Design a cover that keeps spatter and dust off a wire feeder riding on a robot's elbow. We need 400 a year.

Datum is the elbow's pivot: x forward, y left, z up, in mm. The feeder stands on a bracket whose side walls have outer faces at y = −142 and 44, run from x = −340 to −126 and end at z = 144. Each has M5 threads at x = −315 and −150, z = 132. The feeder's highest knobs reach z = 256.

Three things pass the cover. At y = 0, z = 155, a 48 mm torch socket leaves forward and a 16 mm wire inlet backward. A 30 mm welding cable enters the front, slanting, at about y = −76, z = 115; its opening gets a clip-on rubber trim. The cover must come off with all of them connected. Stay behind x = −110. The elbow moves fast, so keep it light.

The cover has to lift straight off, so it is a box open below, and all three passages are notches open to the lower edge. They are 54 mm wide for the torch socket, 24 mm for the wire inlet and 48 mm for the welding cable, which leaves 9 mm each side for trim and slant.

One blank of 1.2 mm DC01 is laser cut and bent four times. It needs no forming tool. The sides lie directly on the bracket's walls and overlap them by 30 mm, where four 5.5 mm holes take the screws. Front and rear walls clear the bracket by 2.8 and 3.8 mm, and the top clears the knobs by about 21 mm.

The bends have a 1 mm inside radius. Below them each wall widens by 0.5 mm at both ends, which closes the corners to a gap of about 1 mm without welding. Between the bends, though, each of the four top corners stays open by about 1.3 mm square, where dust and fine spatter can still get in. A 6 mm radius would leave about 6 mm square there, and let in coarse spatter too. The cover is powder coated.

The model, in CadQuery:

```python
"""Feeder cover. x and y count from the elbow's pivot; z = 0 is the cover's top, 278 above that pivot."""

import cadquery as cq

ROLL_Z = 155                # height of torch socket and wire inlet above the elbow's pivot
CLEAR = {3: 3.4, 4: 4.5, 5: 5.5, 6: 6.6, 8: 9, 10: 11, 12: 13.5, 16: 18}

SHELF_Z = 90
SHELF_Y = (-142, 44)
HOOD_Z, HOOD_X, HOOD_H, HOOD_T, HOOD_R = 278, (-345, -122), 164, 1.2, 1       # the top corners stay open by the bend radius and 0.3
HOOD_SCREWS = [(-315, SHELF_Z + 42), (-150, SHELF_Z + 42)]
HOOD_Y, HOOD_BEND = (SHELF_Y[0] - HOOD_T, SHELF_Y[1] + HOOD_T), HOOD_R + HOOD_T
HOOD_CORNER, HOOD_WING = HOOD_BEND + 0.3, HOOD_R - 0.5
WELD_NOTCH, WELD_NOTCH_W = (-76, 115), 48       # for the welding cable


def channel(plane, low, high):
    """The section of the top with a flange bent down at either end."""
    return (
        plane.moveTo(low, -HOOD_H)
        .lineTo(low, -HOOD_BEND)
        .tangentArcPoint((low + HOOD_BEND, 0), relative=False)
        .lineTo(high - HOOD_BEND, 0)
        .tangentArcPoint((high, -HOOD_BEND), relative=False)
        .lineTo(high, -HOOD_H)
        .lineTo(high - HOOD_T, -HOOD_H)
        .lineTo(high - HOOD_T, -HOOD_BEND)
        .tangentArcPoint((high - HOOD_BEND, -HOOD_T), relative=False)
        .lineTo(low + HOOD_BEND, -HOOD_T)
        .tangentArcPoint((low + HOOD_T, -HOOD_BEND), relative=False)
        .lineTo(low + HOOD_T, -HOOD_H)
        .close()
    )


def winged(plane, low, high):
    """A flange's flat with its wings, which shut the corners past the bend."""
    start, end, top = low - HOOD_WING, high + HOOD_WING, -HOOD_BEND
    return plane.polyline(
        [(start, -HOOD_H), (end, -HOOD_H), (end, top - 1), (high, top), (low, top), (start, top - 1)]
    ).close().extrude(HOOD_T)


def notch(x, y, wide, z):
    """A round-topped notch, open at the lower edge of the flange at x."""
    top, bottom = z - HOOD_Z, -HOOD_H - 10
    return (
        cq.Workplane("YZ", origin=(x, 0, 0))
        .center(y, (top + bottom) / 2)
        .slot2D(top - bottom + wide, wide, 90)
        .extrude(5, both=True)
    )


# from and to along the bends
along_x = (HOOD_X[0] + HOOD_CORNER, HOOD_X[1] - HOOD_CORNER)
along_y = (HOOD_Y[0] + HOOD_CORNER, HOOD_Y[1] - HOOD_CORNER)

# top and bent flanges
hood = (
    cq.Workplane("XY", origin=(HOOD_X[0] + HOOD_BEND, HOOD_Y[0] + HOOD_BEND, -HOOD_T))
    .box(HOOD_X[1] - HOOD_X[0] - 2 * HOOD_BEND, HOOD_Y[1] - HOOD_Y[0] - 2 * HOOD_BEND, HOOD_T, centered=False)
    .union(channel(cq.Workplane("XZ", origin=(0, along_y[1], 0)), *HOOD_X).extrude(along_y[1] - along_y[0]))
    .union(channel(cq.Workplane("YZ", origin=(along_x[0], 0, 0)), *HOOD_Y).extrude(along_x[1] - along_x[0]))
)

# wings
for x in (HOOD_X[0], HOOD_X[1] - HOOD_T):
    hood = hood.union(winged(cq.Workplane("YZ", origin=(x, 0, 0)), *along_y))
for y in (HOOD_Y[0] + HOOD_T, HOOD_Y[1]):
    hood = hood.union(winged(cq.Workplane("XZ", origin=(0, y, 0)), *along_x))

# notches for torch socket, welding cable and wire inlet
hood = (
    hood.cut(notch(HOOD_X[1], 0, 54, ROLL_Z))
    .cut(notch(HOOD_X[1], WELD_NOTCH[0], WELD_NOTCH_W, WELD_NOTCH[1]))
    .cut(notch(HOOD_X[0], 0, 24, ROLL_Z))
)

# screw holes through both long sides
screws = (
    cq.Workplane("XZ")
    .pushPoints([(x, z - HOOD_Z) for x, z in HOOD_SCREWS])
    .circle(CLEAR[5] / 2)
    .extrude(200, both=True)
)

result = hood.cut(screws)
```
